This part guides and stops the loose dog that ends a robot's base rotation. Measure x outward from the rotation axis, y along the rail and z from the base's foot.

- The dog is a 30 mm pin at x = 192. It slides 47 mm either way from y = 0, then crushes a 20 mm round buffer with 54 mm free and 14 mm seated. A full blow crushes it by 29 mm.
- The base offers two seats at z = 258, at x = 162 and y = ±100. Each has an M12 screw inside an 18 mm dowel sleeve, and stands on a 32 mm boss.
- The base's wall is at x = 161 between y = ±63, and follows a radius of 173 mm beyond.
- A lug sweeps over at z = 292. Screw heads with their 26 mm washers are 11 mm high, and the dog's collar is 8 mm. The collar is 56 mm across, and so is the 8 mm washer that holds the dog from below.

A runaway pushes up to 33 kN along y, either way. Only the buffer may be damaged. 400 a year.

The rail has to survive 33 kN again and again while the buffer gives way. I cut it by laser from 20 mm quenched and tempered 42CrMo4 and ream the two sleeve holes on the mill. At 20 mm the screw heads end at z = 289, 3 mm under the lug.

The slot is 30.4 mm wide for the dog. At each end it narrows to a 20.2 mm pocket for the buffer, with relieved corners so that the buffer seats on the floor. Behind each pocket 25 mm of steel remains.

The load runs 30 mm outside the sleeves, which adds a couple of 33 kN × 30 / 224 = 4.4 kN across them. The sleeve holes have 0.1 mm of play for the scatter of their distance. One sleeve may therefore take the blow first: 33,000 / (18 × 19) = 96 MPa of bearing pressure. The inner edge swells into an ear round each hole, which leaves 6.7 mm of wall there; toward the slot it is 5.7 mm.

With the seats at y = ±100 the dog can't finish its stroke. At y = 47 + 29 = 76 it is √(30² + 24²) = 38.4 mm from such a screw, but its lower washer and the boss need 28 + 16 = 44 mm, and its collar and the screw's washer 28 + 13 = 41 mm. They strike after 21 and 25 mm of crushing. I therefore put the sleeve holes and their ears 12 mm further out, at y = ±112. There the distance is √(30² + 36²) = 46.9 mm, which leaves over 2 mm at full stroke. I ask the base's designer to move both seats and their bosses out by the same 12 mm; the rail doesn't fit on seats at ±100.

The part in CadQuery (millimetres):

```python
"""A1 stop rail. It is drawn on the base's -x side: the brief's x = 192 is x = -192 here."""

import cadquery as cq

A1_STOP_R = 192
DOG_D = 30
DOG_TRAVEL = 47
RAIL = (60, 310, 20)
RAIL_TOP = 278
A1_BUFFER = (20, 54, 14)

RAIL_X = RAIL[0] / 2 - A1_STOP_R
RAIL_LOW = RAIL_TOP - RAIL[2]
RAIL_SCREWS, RAIL_SLEEVE = [(RAIL_X, y) for y in (-112, 112)], (13, 18, 28)  # dowel sleeves round the screws take the blow
SLOT_END = DOG_TRAVEL + DOG_D / 2 + A1_BUFFER[1]
RAIL_PLAY = 0.1  # on the sleeves' holes; it takes up the scatter of their distance


def stop_rail_blank():
    end, floor, outer = RAIL[1] / 2, SLOT_END + A1_BUFFER[2], RAIL_X - RAIL[0] - 5
    half = [(RAIL_X, 84, 20), (RAIL_X + 19, 112, 16), (RAIL_X + 19, 126, 16), (RAIL_X - 14, end, 16), (outer + 12, end, 16), (outer, end - 25, 40)]
    points = [(x, y) for x, y, _ in half] + [(x, -y) for x, y, _ in half[::-1]]
    rail = cq.Workplane("XY", origin=(0, 0, RAIL_LOW)).polyline(points).close().extrude(RAIL[2])
    for x, y, radius in half:
        rail = (
            rail.edges("|Z")
            .filter(lambda e: abs(e.Center().x - x) < 0.01 and abs(abs(e.Center().y) - y) < 0.01)
            .fillet(radius)
        )

    stop = cq.Workplane("XY", origin=(-A1_STOP_R, 0, RAIL_LOW))
    slot = stop.rect(DOG_D + 0.4, 2 * SLOT_END).extrude(RAIL[2]).edges("|Z").fillet(5)
    pockets = stop.rect(A1_BUFFER[0] + 0.2, 2 * floor).extrude(RAIL[2])
    # the pockets' corners are relieved
    reliefs = stop.rarray(A1_BUFFER[0] + 0.2, 2 * (floor - 4), 2, 2).circle(8 / 2).extrude(RAIL[2])
    return rail.cut(slot).cut(pockets).cut(reliefs)


sleeves = (
    cq.Workplane("XY", origin=(0, 0, RAIL_LOW - 1))
    .pushPoints(RAIL_SCREWS)
    .circle((RAIL_SLEEVE[1] + RAIL_PLAY) / 2)
    .extrude(RAIL[2] + 2)
)

result = stop_rail_blank().cut(sleeves)
```
